Top cover and equipment platform of a small cave rover; five a year. Datum: centre of the top face, x right, y forward, mm.

- Frame threads M3 below: x ±55, y ±15, ±135, ±165.
- Pan servo 40 × 20 at (5, 0); its screws at x −19 and 29, y ±5. Pan bearing screws 2.9 mm: x −25 and 15, y ±16.
- Flush battery hatch 82 × 96, corners R7, at (0, 75).
- Cable grommets: 20 mm hole at (33, −50.5); 15 mm at (−5, −45) and (−31, −51.5).
- At y −184, an M5 U-bolt with legs at x −9 and 13, 9 below the top, pulls rearward with 300 N. Its cable plug passes below.
- A lens 23 across looks out rearward at x −30, 15.5 below the top.
- A light 28 across sits on the rear at x 47, 9.5 below the top. Its M3 screw is at x 47, 15.5 below; its 2.5 mm lead at x 40, 9.5 below.
- Cradles, lamp and camera case screw on in 10 mm steps and get moved between trips.
- Tyres swing in to x ±79.
- Wet and muddy.

The deck must be a flat platform and also an anchor for 300 N. One sheet of 1.9 mm 5052-H32, laser-cut, folded and painted, does both without tooling.

It measures 368 × 124 mm, which leaves the tyres 17 mm a side. Both ends fold down and stiffen it. The U-bolt sits in the rear lip, close under the fold: 300 N × 8 mm over about 39 mm of width gives 100 MPa, about half of yield. The lip is cut away before the lens and notched under the U-bolt for the plug. Its holes are drilled after folding, because holes as close as 1.4 mm to the bend would be pulled out of shape.

4 mm holes on a 10 mm grid take the frame screws and all movable equipment. The grid stops short of the servo, hatch and grommets. The hatch opening leaves a 0.7 mm gap all round, enough for paint and for lifting the hatch out.

The model, in CadQuery:

```python
"""Deck. x and y are the brief's; z counts up from the floor, and the top face lies at z = 134."""

from math import hypot
import cadquery as cq

sheet, bend_r = 1.9, 2                      # nearest stock to 2 mm sheet
bend_out = sheet + bend_r
axle_pitch = 150
half_w, deck_top, deck_end = 62, 134, 184
grid, grid_hole = 10, 4
bay_y = axle_pitch / 2
clear3 = 3.4
clear5 = 5.5
light_screw = (0, -6)
light_wire = (-7, 0)
right_light = (47, 124.5)
loop_at = (2, -191, 125)
loop_r = 11
loop_xs = (loop_at[0] - loop_r, loop_at[0] + loop_r)
loop_foot = 118.5
lip_holes = [*((x, z, clear3) for x in (-53, 21, 21 + grid) for z in (117, 117 + grid)), *((x, loop_at[2], clear5) for x in loop_xs),
             *((right_light[0] + x, right_light[1] + z, clear3) for x, z in (light_screw, light_wire))]
pan_x = -5
servo_xs = (-14, 34)
servo_ys = (-5, 5)
servo_holes = [(x, y) for x in servo_xs for y in servo_ys]
servo_l = 40
servo_w = 20
servo_mid = 10
slew_screws = [(x, y) for x in (-20, 20) for y in (-16, 16)]
small, medium, signal, heavy = 8, 10, 12, 20                    # threads of the cable sockets on the electronics box under the deck
ports = {"motor 1": (5, -27, medium, 90), "motor 2": (-11, -27, medium, 90), "motor 3": (12, 26, medium, -90), "motor 4": (-1, 14, medium, 90),
         "motor 5": (16, 9, medium, 0), "motor 6": (-14, -2, medium, 180), "pan": (45, 0, small, 0), "tilt": (-45, 0, small, 0),
         "bullet": (-45, 26, small, 0), "rear camera": (-45, -26, small, 0), "right light": (20, -28, small, 0), "left light": (-26, -28, small, 0),
         "loom": (33, 24.5, signal, 0), "tether": (42, -25.5, signal, -112), "supply": (-20, 22, heavy, 90)}
deck_grommets = {"loom": (ports["loom"][0], ports["loom"][1] - bay_y, 20), "tilt": (-5, -45, 15), "bullet": (-31, -51.5, 15)}   # each passes its plug
hatch_l = 82
hatch_w = 96
hatch_r = 7
hatch_gap = 0.7


def outline(points, plane, depth):
    """A block inside corners (x, y) or (x, y, radius) on the plane."""
    block = cq.Workplane(plane).polyline([p[:2] for p in points]).close().extrude(depth)
    for x, y, *radius in points:
        if radius:
            middle = plane.toWorldCoords((x, y, depth / 2)).toTuple()
            block = block.edges(cq.selectors.NearestToPointSelector(middle)).fillet(radius[0])
    return block


deck = (
    cq.Workplane("YZ")
    .moveTo(deck_end, 112)
    .lineTo(deck_end, deck_top - bend_out)
    .tangentArcPoint((deck_end - bend_out, deck_top), relative=False)
    .lineTo(-deck_end + bend_out, deck_top)
    .tangentArcPoint((-deck_end, deck_top - bend_out), relative=False)
    .lineTo(-deck_end, 109)
    .lineTo(-deck_end + sheet, 109)
    .lineTo(-deck_end + sheet, deck_top - bend_out)
    .tangentArcPoint((-deck_end + bend_out, deck_top - sheet), relative=False)
    .lineTo(deck_end - bend_out, deck_top - sheet)
    .tangentArcPoint((deck_end - sheet, deck_top - bend_out), relative=False)
    .lineTo(deck_end - sheet, 112)
    .close()
    .extrude(half_w, both=True)
)

# The rear lip is cut away before the camera, and notched under the U-bolt to pass the tether's plug
rear = cq.Plane(origin=(0, -(deck_end - bend_out - 1.5), 0), xDir=(1, 0, 0), normal=(0, -1, 0))
lip_cut = (
    cq.Workplane(rear).center(0, deck_top - 14).rect(2 * half_w + 2, 30).extrude(8)
    .cut(outline([(-half_w, 140), (-half_w, 113, 7), (-47, 113, 7), (-47, 140)], rear, 8))
    .cut(outline([(-17, 140), (-17, loop_foot, 3), (15, loop_foot, 4), (21, 109, 6), (half_w, 109, 12), (half_w, 140)], rear, 8))
    .union(cq.Workplane(rear).center(loop_at[0], loop_foot - 3.5).circle(7).extrude(8))
)
deck = deck.cut(lip_cut)

lip = cq.Workplane("XZ", origin=(0, -deck_end, 0))
for x, z, d in lip_holes:
    lip = lip.moveTo(x, z).circle(d / 2)
deck = deck.cut(lip.extrude(-sheet))


def free(x, y):
    return ((abs(y) > 16 or abs(x - pan_x - servo_mid) > 38) and (abs(x) > hatch_l / 2 + 5 or abs(y - bay_y) > hatch_w / 2 + 5)
            and all(hypot(x - a, y - b) > d / 2 + 4.5 for a, b, d in deck_grommets.values()))


top = cq.Plane(origin=(0, 0, deck_top), xDir=(1, 0, 0), normal=(0, 0, 1))
grid_points = [(x, y) for x in range(-55, 56, grid) for y in range(-165, 166, grid) if free(x, y)]
deck = deck.cut(cq.Workplane(top).pushPoints(grid_points).circle(grid_hole / 2).extrude(-sheet))
deck = deck.cut(
    cq.Workplane(top).center(pan_x + servo_mid, 0).rect(servo_l + 0.8, servo_w + 0.8).extrude(-sheet)
    .edges("|Z").fillet(0.5)
)
deck = deck.cut(
    cq.Workplane(top).pushPoints([(pan_x + x, y) for x, y in servo_holes + slew_screws]).circle(clear3 / 2).extrude(-sheet)
)
for x, y, d in deck_grommets.values():
    deck = deck.cut(cq.Workplane(top).center(x, y).circle(d / 2).extrude(-sheet))
# The battery's hatch lies flush in this opening
deck = deck.cut(
    cq.Workplane(top).center(0, bay_y).rect(hatch_l + 2 * hatch_gap, hatch_w + 2 * hatch_gap).extrude(-sheet)
    .edges("|Z").fillet(hatch_r + hatch_gap)
)

result = deck
```
